Each sprung castor of a pallet truck sits on a U-shaped arm that rocks on two fixed lugs inside it. Two cross pins go through it: one is the pivot, the other limits the swing. One design should do both jobs.

Along the pin, from the arm's outer face:

- Arm walls from 0 to 6 mm and from 118 to 124 mm, bored 20 H7.
- Lugs from 7 to 22 mm and from 102 to 117 mm. The pivot runs there in dry bushes of 20 mm bore; the other pin strikes the edge of 25 mm holes.
- Load on the pivot: up to 10 kN, shared by the two lugs.
- The pin must turn with the arm, so that wear stays in the bushes.
- Dealers must be able to draw it out from one side with an M8 puller.
- It may not work loose on rough floors. 600 a year.

A smooth, hard surface is what the bushes and the striking edge need, so the pin is turned from 42CrMo4, induction hardened between head and groove, and ground to 19.96 mm.

Bending is slight. Each side carries 5 kN over 11.5 mm between the middles of lug and wall: 58 N m on 785 mm³, or 73 MPa.

Under the head, the first 6 mm are knurled and 20.03 mm across. They are tight in the first arm wall, which is just as thick, so the pin turns with the arm.

A 28 mm head stops it on one side. On the other a groove, 19 mm across and 1.3 mm wide, takes a standard circlip. The grip between them is 125 mm, 1 mm more than the arm, for paint and bending tolerance.

The head has an M8 thread, 14 mm deep, for the puller. A chamfer at the far end guides the pin through four bores.

The part in CadQuery (millimetres):

```python
"""Castor pin."""

import cadquery as cq

ARM_W = 124
PIN_D = 20
PIN_PLAY = 0.04
PIN_SEAT, PIN_PRESS = 6, 0.03  # under its head a pin is knurled, and tight in the first wall
PIN_HEAD, GROOVE_D, GROOVE_W, PIN_TAIL = (28, 4), 19, 1.3, 3.2  # groove for a circlip DIN 471 20 x 1.2
PULL_TAP = 14  # M8 in each head, for a puller
ARM_GRIP = ARM_W + 1


def lathe(profile):
    """A body turned about z from (radius, z) corners."""
    return cq.Workplane("XZ").polyline(profile).close().revolve(360, (0, 0, 0), (0, 1, 0))


def headed_pin(grip):
    """Its origin is under the head."""
    r, seat, (d, h), end = (PIN_D - PIN_PLAY) / 2, (PIN_D + PIN_PRESS) / 2, PIN_HEAD, -grip - GROOVE_W - PIN_TAIL
    return [
        (0, end),
        (r - 1, end),
        (r, end + 1),
        (r, -grip - GROOVE_W),
        (GROOVE_D / 2, -grip - GROOVE_W),
        (GROOVE_D / 2, -grip),
        (r, -grip),
        (r, -PIN_SEAT),
        (seat, 0.5 - PIN_SEAT),
        (seat, 0),
        (d / 2, 0),
        (d / 2, h - 1),
        (d / 2 - 1, h),
        (4, h),
        (4, h - PULL_TAP),
        (0, h - PULL_TAP),
    ]


result = lathe(headed_pin(ARM_GRIP))
```
